An air-blast sprayer's fan blows into a flat steel tower made of two parallel walls, 128 mm apart inside. The bottom between them must be closed, so that the air leaves through the side outlets.

Measure from the tower's centre line and from its lowest edge.
- The walls' lower edge is level out to 200 mm on both sides, then rises to 120 mm at 635 mm.
- Round spacers of 16 mm join the walls; the lowest are centred 150 mm out and 25 mm up.
- The part is welded to the front wall only. The rear wall is screwed on later and must come off again.
- Air pressure up to 2 kPa.
- Spray and rain that get in must drain.
- 60 a year.

The floor follows the walls' lower edge, so it is a strip with two bends. I cut it from 2 mm DC01 sheet and fold it up at both ends by about 16°.

It is 127 mm wide in the 128 mm gap. Welded against the front wall, it leaves 1 mm at the rear one, which can then be fitted and removed without touching it. The sloping ends bring water to the 400 mm flat in the middle, and the same gap lets it out.

The floor's upper face stands 8 mm above the walls' edge. The lowest spacers begin at 17 mm, so 9 mm stays free under them. The ends stop 6 mm short of the walls' corners.

As a shelf held along one edge, it sees 0.002 N/mm² × 127² / 2 = 16 N mm on each millimetre of length, or 24 MPa.

The part in build123d (millimetres):

```python
"""Tower floor. The origin is in the middle of the flat's upper face, 8 mm above the walls' lowest edge; z is up.
KEEL and FOOT are corners of the walls' lower edge: distance from the centre line, and height above the ground."""

import math
from build123d import *

TOWER_T = 2
KEEL = (200, 380)
FOOT = (635, 500)
VANE_W = 127


def fold(facets, t, r=None):
    """Sheet metal. facets are polygons of its inside, each with an edge on an edge of an earlier one, where it is bent
    with the radius r. The metal lies on the side from which the first polygon runs anticlockwise."""
    r = r or t
    rims = [[Vector(p) for p in facet] for facet in facets]
    sides_of = lambda rim: list(zip(rim, rim[1:] + rim[:1]))
    normal = lambda rim: sum((a.cross(b) for a, b in sides_of(rim)), Vector()).normalized()
    polygon = lambda *points: Face(Wire.make_polygon(points))
    flats, bends = [polygon(*rim) for rim in rims], []
    for child in range(1, len(rims)):
        parent, a, b, p, q = next((k, a, b, p, q) for k in range(child) for a, b in sides_of(rims[k]) for p, q in sides_of(rims[child])
                                  if all(abs((e - a).length + (b - e).length - (b - a).length) < 1e-6 for e in (p, q)))
        way = (b - a).normalized()
        if way.dot(q - p) > 0:
            rims[child].reverse()
        start, end = sorted(way.dot(e - a) for e in (p, q))
        n0, n1 = normal(rims[parent]), normal(rims[child])
        in0, in1, angle = n0.cross(way), way.cross(n1), n0.get_angle(n1)
        outward = n0.dot(in1) < 0
        radius = r if outward else r + t
        back = radius * math.tan(math.radians(angle / 2))
        strip = lambda u0, u1, inward, deep: polygon(*(a + way * u + inward * v for u, v in ((u0, -1), (u1, -1), (u1, deep), (u0, deep))))
        tab = (start > 6 * t, (b - a).length - end > 6 * t)
        flats[parent] -= strip(start if tab[0] else -4 * t, end if tab[1] else (b - a).length + 4 * t, in0, back)
        for u, relieved in zip((start - 1.5 * t, end), tab):  # reliefs beside a flange that ends inside the blank
            if relieved:
                flats[parent] -= strip(u, u + 1.5 * t, in0, back + t)
        flats[child] -= strip(start - 4 * t, end + 4 * t, in1, back)
        bends.append((parent, child, a, way, a + in0 * back, a + in1 * back, start, end, n0, angle, radius, outward))
    for flat, rim in zip(flats, rims):
        extrude(flat.faces()[0], t, dir=normal(rim))
    for parent, child, a, way, line0, line1, start, end, n0, angle, radius, outward in bends:
        for k, line in ((parent, line0), (child, line1)):
            reach = [way.dot(Vector(v) - a) for v in flats[k].vertices() if (Vector(v) - line).cross(way).length < 1e-4]
            start, end = max(start, min(reach)), min(end, max(reach))
        p, q = line0 + way * start, line0 + way * end
        revolve(polygon(p, q, q + n0 * t, p + n0 * t), Axis(line0 + n0 * (-radius if outward else radius), way if outward else -way), angle)


def folded_strip(path, width, t, plane=Plane.XY, r=None):
    """A strip bent along a path in a plane; the metal lies to the right of the path."""
    z0, z1 = width if isinstance(width, tuple) else (-width / 2, width / 2)
    fold([[plane.from_local_coords(p) for p in ((*a, z0), (*b, z0), (*b, z1), (*a, z1))] for a, b in zip(path, path[1:])], t, r)


half = [(KEEL[0], 0), (FOOT[0] - 6, FOOT[1] - KEEL[1])]
with BuildPart() as floor:
    folded_strip([(-x, z) for x, z in reversed(half)] + half, VANE_W, TOWER_T, Plane.XZ)

result = floor.part
```
